Inside a transformer, rigid copper bars bring each 400 V phase up to a porcelain bushing. A conductor must join the two without pushing on the porcelain. Measure from the bushing's axis and the tank cover's top.

- Upper end: M20 stem, pointing down to −86 mm. The contact face is a nut's underside at −51 mm; a 37 mm washer, a lock washer and a nut clamp from below.
- Lower end: the back of an upright copper link, 40 mm wide, 25 mm in front of the axis. An M12 bolt passes horizontally at −135.5 mm.
- The tank wall is 75 mm in front of the axis. Stay 10 mm clear of it.
- A spanner must reach the stem's nuts.
- Current: 455 A, and 11.4 kA for 2 s. The bars shift with heat and in faults.
- Hot oil below, nitrogen above, about 100 °C.
- 1,500 a year.

The joint needs a busbar's section without its stiffness. I lay up 25 copper foils of 0.2 mm, 40 mm wide. Together they bend 5³ / (25 x 0.2³) = 625 times as easily as one 5 mm bar, so little force reaches the porcelain.

The section is 200 mm², so the load is 455 / 200 = 2.3 A/mm². A fault gives 57 A/mm² and warms the loose foils, from 100 °C, by 57² x 2 / 148 = 44 K in 2 s.

Both ends are press-welded solid and tinned, so that bolts clamp them like plain bar.

From the link the strip rises, bows forward and returns between the stem's nuts as a level palm. A straight rise would pass only 1.5 mm from the stem's washer and shut out the spanner. The bow leaves 37 mm there, and its extra length gives more movement. Its front stays 14.5 mm off the tank wall.

The part in build123d (millimetres):

```python
"""LV flexible, drawn at its place in the tank: the bushing's axis is x = 0, y = -140, the cover's top is z = 958.5, and the front is toward -y."""

from collections import namedtuple
from build123d import *

SIDES = (-1, 1)
THIN_H = {6: 3, 12: 6, 16: 8, 20: 10, 27: 13.5, 30: 15}  # ISO 4035
WASHER_BORE = {6: 6.4, 8: 8.4, 10: 10.5, 12: 13, 16: 17, 20: 21}  # ISO 7089
WASHER_T = {6: 1.6, 8: 1.6, 10: 2, 12: 2.5, 16: 3, 20: 3}
CLEAR = {5: 5.5, 6: 6.6, 8: 9, 10: 11, 12: 13.5, 16: 17.5, 20: 22}
BASE_H = 80
PAN_H = 145
BAND_H = 65
FIN_H = 650
RIM_T = 8
STOP_H = 4.5
FIN_Z = BASE_H + PAN_H
BAND_Z = FIN_Z + FIN_H
RIM_Z = BAND_Z + BAND_H
RIM_TOP = RIM_Z + RIM_T
COVER_T = 6
COVER_UNDER = RIM_TOP + STOP_H
COVER_Z = COVER_UNDER + COVER_T
Bushing = namedtuple("Bushing", "stem hole base neck shed cap cap_h top end pin")
PHASE = Bushing(stem=20, hole=45, base=78, neck=48, shed=72, cap=44, cap_h=23, top=166, end=-86, pin=36)  # 1 kV / 630 A
LV_Y = -140
LV_INNER_END = -38
BAR_W = 40
BAR_T = 5
START_RISE_Y = -162.5
LINK_BOLT_Z = 823
PALM_END = 22
BOW_Y = -198
BOW_KNEE_Z = 853
BOW_Z = 877
BOW_R = 8


def outline(corners, plane=Plane.XY):
    """A closed sketch through (u, v) corners; a third number rounds that corner."""
    with BuildSketch(plane) as sketch:
        with BuildLine():
            Polyline([corner[:2] for corner in corners], close=True)
        make_face()
        for u, v, radius in (corner for corner in corners if len(corner) == 3):
            fillet(sketch.vertices().sort_by_distance((u, v, 0))[0], radius)
    return sketch.sketch


def strip_section(path, thickness, radius):
    """The edge view, in the y-z plane, of a strip bent along a middle line with one inside radius."""
    points = [Vector(*point) for point in path]
    ways = [(b - a).normalized() for a, b in zip(points, points[1:])]
    sides = {side: [] for side in SIDES}
    for point, before, after in zip(points, [ways[0], *ways], [*ways, ways[-1]]):
        across = Vector(0, 0, 1).cross(before + after) / (1 + before.dot(after))
        turn = before.cross(after).Z
        for side in SIDES:
            corner = point + across * (side * thickness / 2)
            bend = [radius + thickness * (side * turn < 0)] if abs(turn) > 0.01 else []
            sides[side].append((corner.X, corner.Y, *bend))
    return outline(sides[-1] + sides[1][::-1], Plane.YZ)


def palm_top(size):
    """Where a flexible's palm meets the nut on a stem, from the cover's top."""
    return LV_INNER_END - WASHER_T[size.stem] - THIN_H[size.stem]


size = PHASE
y = START_RISE_Y
bolt_z = LINK_BOLT_Z
bow = [(START_RISE_Y, BOW_KNEE_Z), (BOW_Y, BOW_Z)]

palm, rise = COVER_Z + palm_top(size) - BAR_T / 2, [(y, bolt_z - BAR_W / 2), *bow]
with BuildPart() as part:
    extrude(strip_section([*rise, (rise[-1][0], palm), (LV_Y + PALM_END, palm)], BAR_T, BOW_R), BAR_W / 2, both=True)
    with Locations(Plane.XZ), Locations((0, bolt_z, -y)):
        Hole(CLEAR[12] / 2)
    with Locations((0, LV_Y, palm)):
        Hole(WASHER_BORE[size.stem] / 2)

result = part.part
```
